Through this connector a servo motor takes its three phases (230 V, 8 A peak) and earth, at IP65 and up to 110 °C; 50,000 a year. From the centre of a 23.6 x 26.6 mm flat on the housing (x along the shaft, y across, z up) there are M2 threads at (±8.2, ±9.7) for screws with 3.5 x 1.3 mm heads on 0.3 mm nylon sealing washers, a slot for the leads from x -2.7 to 9.4, 15.2 wide, an earth screw at (-5.8, -3.3) that stands 2.55 high, and a 1.5 mm sheet gasket. The cable's plug takes four blades 2.8 x 0.5 mm, their width along x, at 3.6 mm pitch across, the one at y 5.4 for earth and 1 mm longer; its nose is up to 11.4 x 13.5 mm, with a keyway in its +x side at y 3.6 for a key 2 mm wide that reaches in to x 4.2, its flat underside sits 5 above the seat at the corners, and its M2 screws go in at y ±10.1. Live parts need 3 mm of air and 4 mm of surface between them, and nothing may rise over 15 mm.

The blades must be sealed and exactly spaced, so the socket is moulded round them, in flame-retardant PA6-GF30. A floor 1.4 mm thick grips their waists.

Blades at 3.6 mm pitch leave 3.1 mm of air. That is too little surface path, so a groove 0.5 mm deep between each two adds 1 mm and makes 4.1. Below, a comb with 0.8 mm walls gives each phase's tail its own cell; it dips 1 mm into the housing's slot, 0.2 mm from two of its sides, which guides the socket into place.

Four feet, 1.15 mm high, stand on the housing. They take the screws' force and limit the gasket's squeeze to a nominal 0.35 mm, however hard the screws are driven. The screws pass inside the gasket, so their nylon washers must seal the holes. A hollow 2.8 mm high clears the earth screw.

The corners are lowered to 3.2 mm: with washer and head the screws end at 4.8, under the plug. The shroud rises to 8.7 mm, just over the earth blade's tip at 8.5. A key inside it stops the plug going in reversed, and two blind holes take threaded inserts for the plug's screws.

The model, in build123d:

```python
"""Power socket."""

import math
from build123d import *

LEAD_IN = 0.5
POWER_AT = (55, -5)
POWER_BASE, POWER_BASE_R, POWER_SHROUD = (23, 26, 5), 2.5, (14, 16.4, 8.7)
POWER_SCREWS, POWER_EAR_T, POWER_EAR_R, POWER_INSERT_Y = (16.4, 19.4), 3.2, 2.7, 10.1  # the screws' heads end 0.2 under the deck
POWER_ROOM, POWER_ROOM_R, POWER_FLOOR, POWER_WELL, FOOT_D = (18.2, 13.8), 4, 2.8, 4.2, 3.9
POWER_PITCH, BLADE_W, BLADE_T, BLADE_L = 3.6, 2.8, 0.5, 3.3
BLADE_TAIL_W = 1.8
CREEP_GROOVE = (6, 1, 0.5)  # between the blades: 4.1 of creepage on the plug's side
COMB_T, COMB_REAR, COMB_DEPTH, COMB_PLAY = 0.8, 2.6, 1, 0.2  # walls round the tails: 3 of air to earth, and 4.1 of creepage round their open rear
LEAD_SLOT, LEAD_SLOT_W, LEAD_SLOT_R = (52.3, 64.4), 15.2, 2.2
SOCKET_HOLE, CONTACT_TAIL, INSERT_L = 2.3, 2, 3
GASKET_ROOM = 1.15


def outline(corners, plane=Plane.XY):
    """A face through corners (x, y), or (x, y, radius) where the corner is rounded."""
    area = sum(a[0] * b[1] - b[0] * a[1] for a, b in zip(corners, corners[1:] + corners[:1]))
    with BuildSketch(plane) as face:
        Polygon(*[c[:2] for c in (corners if area > 0 else corners[::-1])], align=None)
        for x, y, radius in (c for c in corners if len(c) == 3):
            fillet(face.vertices().sort_by_distance((x, y, 0))[0], radius)
    return face.sketch


def slab(size, radius, z=0, at=(0, 0)):
    """A rounded rectangle at height z."""
    with BuildSketch(Plane.XY.offset(z)) as face:
        with Locations(at):
            RectangleRounded(size[0], size[1], radius)
    return face.sketch


def discs(places, d, z=0):
    with BuildSketch(Plane.XY.offset(z)) as face:
        with Locations(*places):
            Circle(d / 2)
    return face.sketch


def drafted(sketch, height, angle):
    """A sketch drawn out along z, its walls leaning in by the draft angle."""
    with BuildPart() as prisms:
        for face in sketch.faces():
            way = Vector(0, 0, math.copysign(1, height))
            prism = Solid.extrude(face, way * abs(height))
            walls = [f for f in prism.faces() if abs(f.normal_at().Z) < 0.5]
            add(prism.draft(walls, Plane(origin=face.center(), z_dir=way), angle))
    return prisms.part


POWER_CORNERS = [(i * POWER_SCREWS[0] / 2, j * POWER_SCREWS[1] / 2) for i in (-1, 1) for j in (-1, 1)]
POWER_INSERTS = [(0, j * POWER_INSERT_Y) for j in (-1, 1)]
POWER_CONTACTS = [(0, (k - 1.5) * POWER_PITCH) for k in range(4)]  # W, V, U, earth


def make_blade(length):
    """A flat tab: it stands on z = 0, its waist is moulded into the socket's floor, its solder tail hangs below."""
    half, tail, floor = BLADE_W / 2, BLADE_TAIL_W / 2, POWER_WELL - POWER_FLOOR
    side = [(half - LEAD_IN, length), (half, length - LEAD_IN), (half, -0.3), (tail, -0.3), (tail, -0.9), (half, -0.9), (half, -floor), (tail, -floor), (tail, -floor - CONTACT_TAIL)]
    with BuildPart() as blade:
        extrude(outline(side + [(-x, z) for x, z in side[::-1]], Plane.XZ), amount=BLADE_T / 2, both=True)
        chamfer(blade.edges().filter_by(Axis.X).group_by(Axis.Z)[-1], 0.15)
    return blade.part


def make_power_contact():
    return make_blade(BLADE_L)


deck, top, wall, out = POWER_BASE[2], POWER_SHROUD[2], 1.2, 4 - POWER_EAR_R
with BuildPart() as socket:
    add(drafted(slab(POWER_BASE, POWER_BASE_R, GASKET_ROOM), deck - GASKET_ROOM, 0.6))
    add(drafted(slab(POWER_SHROUD, 2, deck), top - deck, 1))
    add(drafted(slab([s - 2 * wall for s in POWER_SHROUD], 0.8, top), POWER_WELL - top, 1), mode=Mode.SUBTRACT)
    # grooves between the blades, and a key for the plug
    for k in (-1, 0, 1):
        add(drafted(slab(CREEP_GROOVE, 0.3, POWER_WELL, (0, k * POWER_PITCH)), -CREEP_GROOVE[2], 1), mode=Mode.SUBTRACT)
    add(drafted(slab((2.4, 2), 0.4, POWER_WELL, (POWER_SHROUD[0] / 2 - wall - 0.4, POWER_PITCH)), top - POWER_WELL - 0.5, 1))
    # lowered corners for the screw heads
    for x, y in POWER_CORNERS:
        add(drafted(slab((8, 8), POWER_EAR_R, deck, (x + math.copysign(out, x), y + math.copysign(out, y))), POWER_EAR_T - deck, 1), mode=Mode.SUBTRACT)
    # four feet inside the gasket take the screws' force and set its squeeze; room for the leads
    extrude(discs(POWER_CORNERS, FOOT_D), amount=GASKET_ROOM)
    add(drafted(slab(POWER_ROOM, POWER_ROOM_R, GASKET_ROOM), POWER_FLOOR - GASKET_ROOM, 1), mode=Mode.SUBTRACT)
    # a comb gives each phase's tail a cell of its own, open to the rear, and pilots the socket in the housing's slot
    front, side = LEAD_SLOT[0] - POWER_AT[0] + COMB_PLAY, COMB_PLAY - LEAD_SLOT_W / 2
    bend, comb = LEAD_SLOT_R - COMB_PLAY, [(COMB_REAR, side)]
    for k in (-1, 0, 1):
        start, end = max((k - 1) * POWER_PITCH + COMB_T / 2, side + COMB_T), k * POWER_PITCH - COMB_T / 2
        comb += [(COMB_REAR, start), (front + COMB_T, start, bend - COMB_T), (front + COMB_T, end, 0.4), (COMB_REAR, end)]
    comb += [(COMB_REAR, POWER_PITCH + COMB_T / 2), (front, POWER_PITCH + COMB_T / 2, 0.4), (front, side, bend)]
    add(drafted(outline(comb, Plane.XY.offset(POWER_FLOOR)), -POWER_FLOOR - COMB_DEPTH, 0.5))
    extrude(discs(POWER_CORNERS, SOCKET_HOLE), amount=deck, mode=Mode.SUBTRACT)
    extrude(discs(POWER_INSERTS, 3, deck), amount=-INSERT_L - 0.1, mode=Mode.SUBTRACT)  # blind, for the plug's screws
    with Locations(*[(*p, POWER_WELL) for p in POWER_CONTACTS]):  # moulded in
        add(make_power_contact(), mode=Mode.SUBTRACT)

result = socket.part
```
